- Two of these, upright and parallel, hang a spindle housing on its support. They let it move only square to their faces, where a force sensor reads it.
- Datum: middle of the spring; u level, v upward.
- Housing and support each offer a flat face 50 wide, centred at u -60 and +60. Bars 50 wide and 220 high clamp the spring there.
- Clamping screws: M12 at v ±28 and ±84 on each face.
- At one of the two places, dowels 10 across at v ±56 on each face position the housing. The same piece must fit both places.
- Stiffness wanted: 45 to 60 N/µm for the pair.
- Movement: 0.34 mm at most, between stops.
- In its own plane the pair carries 95 kg and a belt pull of 500 N.
- 120 springs a year.

The clamps leave 70 mm free, so thickness sets the stiffness. With the full 220 height, 5.8 mm gives 12 x 206 000 x (220 x 5.8³ / 12) / 70³ = 26 N/µm each, 52 for the pair.

At the stops the bending stress is 3 x 206 000 x 0.34 x 5.8 / 70² = 249 MPa, easy for tempered spring steel. In its plane the plate is so deep that the weight adds about 1 MPa.

Stiffness grows with the cube of thickness: 0.1 mm changes it by 5 %. So the plates are laser-cut from tempered stock and the two of a pair are ground together.

The outline is a plain 170 x 220 rectangle with 3 mm corners. Screw holes are 13.5 and only clamp. At each end one reamed hole of 10.03 and one upright slot take the dowels, so their spacing can't force the plate. All holes lie under the bars, away from the bending zone.

The model, in CadQuery:

```python
"""Leaf spring, lying flat: x is u, y is v, and one face is at z = 0."""

import cadquery as cq

CLEAR = {3: 3.4, 4: 4.5, 5: 5.5, 6: 6.6, 8: 9, 10: 11, 12: 13.5}  # ISO 273 medium


def grid(us, vs):
    return [(u, v) for u in us for v in vs]


LEAF_T = 5.8
LEAF_H = 220
LEAF_FREE = 70
BAR_W = 50
LEAF_SPAN, LEAF_ROWS = LEAF_FREE + BAR_W, (-84, -28, 28, 84)
LEAF_DOWELS = (-56, 56)
DOWEL_D = 10
DOWEL_EYE, DOWEL_FLOAT = DOWEL_D + 0.03, 4  # the spring slips over each pair of dowels with a hole and a slot, which is this much longer than wide


def row(count, pitch):
    return [(k - (count - 1) / 2) * pitch for k in range(count)]


columns = row(2, LEAF_SPAN)
eye_y, slot_y = LEAF_DOWELS

leaf = (
    cq.Workplane("XY")
    .box(LEAF_SPAN + BAR_W, LEAF_H, LEAF_T, centered=(True, True, False))
    .edges("|Z")
    .fillet(3)
    .faces(">Z")
    .workplane(origin=(0, 0, 0))
    .pushPoints(grid(columns, LEAF_ROWS))
    .hole(CLEAR[12])
    .faces(">Z")
    .workplane(origin=(0, 0, 0))
    .pushPoints(grid(columns, [eye_y]))
    .hole(DOWEL_EYE)
    .faces(">Z")
    .workplane(origin=(0, 0, 0))
    .pushPoints(grid(columns, [slot_y]))
    .slot2D(DOWEL_FLOAT + DOWEL_EYE, DOWEL_EYE, 90)
    .cutThruAll()
)

result = leaf
```
